Spilled sample must not reach a 1,000 V contact board that lies under a drawer of vessels. Design the cover that catches it and leads it away.

Zero is on the board's top face, at the vessels' centre; x points forward, y sideways. Twenty-two pins, 3 mm across and 10 mm high, stand at x ±6.8 with y ±4.5, ±13.5, ±22.5, ±31.5 and ±57, and at (0, ±27). Plungers slide in their tops and must stay free.

Drips fall within x ±8.8, y ±62.4. The board ends at y ±66.5 and, like its support, at x 14. Screw heads behind reach x −14.2, and the lowest part overhead is 9.7 mm up. With the drawer shut, a drain lies below, from x 11 to 31, y ±4.

Liquids are salt solution and 70% ethanol, at 15 to 40 °C. We need one per instrument, 1,000 a year.

Sealing round 22 hard pins at once calls for a material that stretches. Silicone does, and it also insulates and stands salt water and ethanol.

The bores are 2.8 mm on 3 mm pins, a stretch of 0.2 / 2.8 = 7%. That grip seals, and it holds the shield down on the board. Each bore runs through a collar 5 mm across and 6 mm high. The collar is as high as the rim, yet ends 4 mm below the pin's top, so the plungers stay free.

The tray measures 26 x 128 mm with 1.5 mm walls, so its inside spans the whole drip area. Its floor rises at 2° in every direction from the spout, from 1.5 mm thick there to about 3.7 mm in the far corners. The spout's 4 mm channel ends 3 mm past the board's edge, over the drain.

The underside is flat and everything else opens upward, so it is pressed between a plain plate and one cavity.

The model, in FreeCAD:

```python
"""Drip shield. Lies on the contact board under every opening of the drawer. Its collars grip the pins, and its floor falls to a spout at the front."""

import FreeCAD as App
import Part
from FreeCAD import Vector
from math import radians, sqrt, tan

DRAFT = 1  # the outer walls and the collars lean by this
LEAN = tan(radians(DRAFT))
NEST_X = 232
DRAWER_DRAFT = 0.6
PUSH_X = 246
WELL_PITCH = 9
WELL_ROWS = 8
CUVETTE_Y = 57
BARREL_D = 3
PAD_X, COMMON_Y = 6.8, 27
WELLS_Y = [(k - (WELL_ROWS - 1) / 2) * WELL_PITCH for k in range(WELL_ROWS)]
PINS = [(side * PAD_X, y) for side in (-1, 1) for y in (-CUVETTE_Y, *WELLS_Y, CUVETTE_Y)] + [(0, -COMMON_Y), (0, COMMON_Y)]
CONTACT_BOARD = (-98, PUSH_X - NEST_X, 66.5)
DRIP_TRAY, DRIP_H, DRIP_WALL, DRIP_SLOPE, COLLAR_D, COLLAR_GRIP, SPOUT = (-12, CONTACT_BOARD[1], 64), 6, 1.5, 2, 5, 0.2, (3, 4)
HAIR = 0.0001  # least radius of an arc


def outline(corners, z):
    """Closed wire at the height z around right-angled corners, each given as x, y and radius."""
    arcs = []
    for k, (x, y, radius) in enumerate(corners):
        before, after = corners[k - 1], corners[(k + 1) % len(corners)]
        corner = Vector(x, y, z)
        back = (Vector(before[0], before[1], z) - corner).normalize() * radius
        ahead = (Vector(after[0], after[1], z) - corner).normalize() * radius
        arcs.append((corner + back, corner + (back + ahead) * (1 - sqrt(0.5)), corner + ahead))
    edges = []
    for k, arc in enumerate(arcs):
        edges.append(Part.Arc(*arc).toShape())
        edges.append(Part.LineSegment(arc[2], arcs[(k + 1) % len(arcs)][0]).toShape())
    return Part.Wire(edges)


def drafted(size, low, high, place=(0, 0), radius=1, taper=DRAWER_DRAFT):
    """Block of that size at the height low, which narrows toward the height high."""
    wires = []
    for z in (low, high):
        inset = abs(z - low) * tan(radians(taper))
        dx, dy = size[0] / 2 - inset, size[1] / 2 - inset
        signs = ((-1, -1), (1, -1), (1, 1), (-1, 1))
        wires.append(outline([(place[0] + sx * dx, place[1] + sy * dy, radius - inset) for sx, sy in signs], z))
    return Part.makeLoft(wires, True, True)


rear, front, half = DRIP_TRAY
(out, wide), middle = SPOUT, ((rear + front) / 2, 0)


def shield_outline(inset, z):
    """Tray and spout in one outline, moved inward by the inset."""
    x0, x1, x2 = rear + inset, front - inset, front + out - inset
    y1, y2 = wide / 2 + DRIP_WALL - inset, half - inset
    return outline([
        (x0, -y2, 3 - inset),
        (x1, -y2, 3 - inset),
        (x1, -y1, inset),
        (x2, -y1, 1 - inset),
        (x2, y1, 1 - inset),
        (x1, y1, inset),
        (x1, y2, 3 - inset),
        (x0, y2, 3 - inset),
    ], z)


room = Part.makeCone(wide, wide + DRIP_H / tan(radians(DRIP_SLOPE)), DRIP_H, Vector(front, 0, DRIP_WALL))
room = room.common(drafted((front - rear - 2 * DRIP_WALL, 2 * (half - DRIP_WALL)), DRIP_H, 0, middle, 1.5))
room = room.fuse(drafted((3 * out, wide), DRIP_H, DRIP_WALL, (front, 0), 0.5)).removeSplitter()

# the corners between tray and spout are sharp at the bottom and widen upward
shield = Part.makeLoft([shield_outline(HAIR, 0), shield_outline(DRIP_H * LEAN, DRIP_H)], True, True)
shield = shield.cut(room)
collars = [Part.makeCone(COLLAR_D / 2 + DRIP_H * LEAN, COLLAR_D / 2, DRIP_H, Vector(x, y, 0)) for x, y in PINS]
shield = shield.multiFuse(collars).removeSplitter()
holes = [Part.makeCylinder((BARREL_D - COLLAR_GRIP) / 2, DRIP_H + 2, Vector(x, y, -1)) for x, y in PINS]
shield = shield.cut(Part.makeCompound(holes))

result = shield
Part.show(result)
```
